Four of these hold up the top ring of a low cage that keeps a drum of welding wire on a moving carriage.

- Lower ring: 570 mm outside, strip 35 mm high and 5 mm thick, standing on the deck.
- Upper ring: the same section, with its lower edge 183 mm above the deck.
- The uprights stand at quarter turns, on the rings' middle radius of 282.5 mm.
- The drum must pass freely inside the rings, 560 mm across.
- When the carriage stops hard, the drum pushes the upper ring sideways with about 1,800 N, from any side.
- 1,200 a year; dry hall, some spatter.

A piece of 35 × 5 mm flat bar, sawn to 148 mm, fills the gap between the rings (183 − 35) and is welded to both. S235 suits the weld, and a saw cut is all the shaping it needs.

At 5 mm it is as thick as the rings, so the drum finds no step to catch on. It can stay flat: over 35 mm of width the ring's curve departs from a straight line by only 17.5² / (2 × 282.5) = 0.5 mm.

The two uprights that stand edgewise to the push are strong enough for it, if the top ring brings it to them. Held at both ends, each sees 900 × 148 / 2 = 67 N m on 5 × 35² / 6 = 1,020 mm³, which is 65 MPa.

A top ring of plain strip is too limp for that: with 35 × 5³ / 12 = 365 mm⁴ it would bulge by about 0.047 × 1,800 × 282.5³ / (210,000 × 365) = 25 mm where the drum pushes, and an upright at that spot, bent flatwise, yields at 235 × 148² / (3 × 210,000 × 2.5) = 3.3 mm or sooner. So the top ring's designer is asked to roll it from 35 × 35 × 5 mm angle, with one leg standing and the other pointing outward at its lower edge: its roughly 36,000 mm⁴ keep the bulge under 1 mm. The uprights meet the standing leg from below, so their length and the opening are the same as with strip. The cage is not to be welded up with a top ring of strip, as no upright of this bar can make up for it.

The part in OpenSCAD (millimetres):

```openscad
// Drum upright.

$fn = 96;

hoop_bar = [35, 5];
hoop_top = 218;

thickness = hoop_bar[1];

translate([-thickness / 2, -hoop_bar[0] / 2, hoop_bar[0]])
    cube([thickness, hoop_bar[0], hoop_top - 2 * hoop_bar[0]]);
```
